Design the top of a drone motor's rotor: it joins the magnet ring to the shaft and drives the propeller. Heights in mm from the motor's mounting face.

- The propeller hub, 13.5 across, is clamped on it at 19.5 by a nut and driven by friction.
- The shaft has a 5.53 seat from 16.4 to 19.3, above an 8 mm collar.
- A steel ring, 29 bore and 31 outside, is bonded on with its upper end at 16.
- Fourteen magnets, each 20 degrees of arc between radii 12.75 and 14.48, end at 14 and must be evenly spaced.
- Fixed coils inside reach 15.9.
- The coils are cooled by air through the rotor.
- Torque peaks at 0.29 N m; unloaded speed is 28,900 rpm.
- Yearly need: 1,200.

At 28,900 rpm the bore, the ring's seat and the propeller face must run true to each other. All three are therefore turned in one chucking, from 7075 bar for strength at low mass.

The underside lies at 16.4 mm, 0.5 mm above the coils. The crown is 1.4 mm thick just inside the rim and grows to 2.4 mm towards the hub, where the propeller loads it. The 13 mm seat has to pass 0.29 N m by friction, which takes about 300 N of nut clamp at a friction of 0.2. The 5.5 mm bore is a 0.03 mm press on the shaft.

Six windows between 7 and 13 mm radius let air through and leave spokes 2 mm wide.

A skirt of 28.96 mm locates the steel ring. Fourteen notches milled into its lower edge, 1.5 mm deep and 20.4 degrees wide, space the magnets and stop their ends at 14 mm.

CAD program (CadQuery, mm):

```python
"""Rotor bell."""

import math
import cadquery as cq

SIDES = (-1, 1)
BELL_D = 31
RING_BORE = 29
MOTOR_H = 19.5
STACK_LOW = 6
STACK_H = 8
STACK_TOP = STACK_LOW + STACK_H
POLES = 14
MAGNET_ARC = 20
BOND = 0.02
COMB_H, COMB_PLAY = 1.5, 0.4  # the bell's teeth space the magnets; the play is in degrees
COMB_LOW = STACK_TOP - COMB_H
RING_TOP = 16
BELL_UNDER, BELL_RIM, BELL_CROWN, BELL_INSIDE, BELL_SEAT, BELL_BORE = 16.4, 17.5, 18.8, 26.6, 13, 5.5
WINDOWS, WINDOW_IN, WINDOW_OUT, WINDOW_R, SPOKE_W = 6, 7, 13, 1.3, 2
EDGE = 0.3
SPIGOT_D = RING_BORE - 2 * BOND  # the flux ring is bonded on it


def sin(degrees):
    return math.sin(math.radians(degrees))


def cos(degrees):
    return math.cos(math.radians(degrees))


def bell_window():
    (in_low, in_high), (out_low, out_high) = [
        [(r * cos(angle), side * r * sin(angle)) for side in SIDES]
        for r, angle in [(r, 180 / WINDOWS - math.degrees(math.asin(SPOKE_W / 2 / r))) for r in (WINDOW_IN, WINDOW_OUT)]
    ]
    return (
        cq.Workplane("XY", origin=(0, 0, BELL_UNDER))
        .moveTo(*in_low)
        .lineTo(*out_low)
        .threePointArc((WINDOW_OUT, 0), out_high)
        .lineTo(*in_high)
        .threePointArc((WINDOW_IN, 0), in_low)
        .close()
        .extrude(MOTOR_H)
        .edges("|Z")
        .fillet(WINDOW_R)
    )


def magnet_notch():
    """Corners of a notch in the bell's comb, as radius and angle."""
    half = (MAGNET_ARC + COMB_PLAY) / 2
    return [(WINDOW_OUT, -half), (BELL_D / 2, -half), (BELL_D / 2, half), (WINDOW_OUT, half)]


bore, spigot, rim = BELL_BORE / 2, SPIGOT_D / 2, BELL_D / 2
bell = (
    cq.Workplane("XZ")
    .polyline([
        (bore + EDGE, BELL_UNDER), (BELL_INSIDE / 2, BELL_UNDER), (BELL_INSIDE / 2, COMB_LOW), (spigot - EDGE, COMB_LOW), (spigot, COMB_LOW + EDGE),
        (spigot, RING_TOP), (rim, RING_TOP), (rim, BELL_RIM - 2 * EDGE), (rim - 2 * EDGE, BELL_RIM), (BELL_SEAT / 2 + 2 * EDGE, BELL_CROWN),
        (BELL_SEAT / 2, MOTOR_H), (bore, MOTOR_H), (bore, BELL_UNDER + EDGE),
    ])
    .close()
    .revolve(360, (0, 0, 0), (0, 1, 0))
)

window = bell_window().val()
bell = bell.cut(cq.Workplane("XY").polarArray(0, 0, 360, WINDOWS).eachpoint(lambda loc: window.moved(loc)))

# a notch for each magnet, whose end stops on its floor
notch = (
    cq.Workplane("XY", origin=(0, 0, COMB_LOW))
    .polyline([(r * cos(angle), r * sin(angle)) for r, angle in magnet_notch()])
    .close()
    .extrude(COMB_H)
    .val()
)
bell = bell.cut(cq.Workplane("XY").polarArray(0, 0, 360, POLES).eachpoint(lambda loc: notch.moved(loc)))

result = bell
```
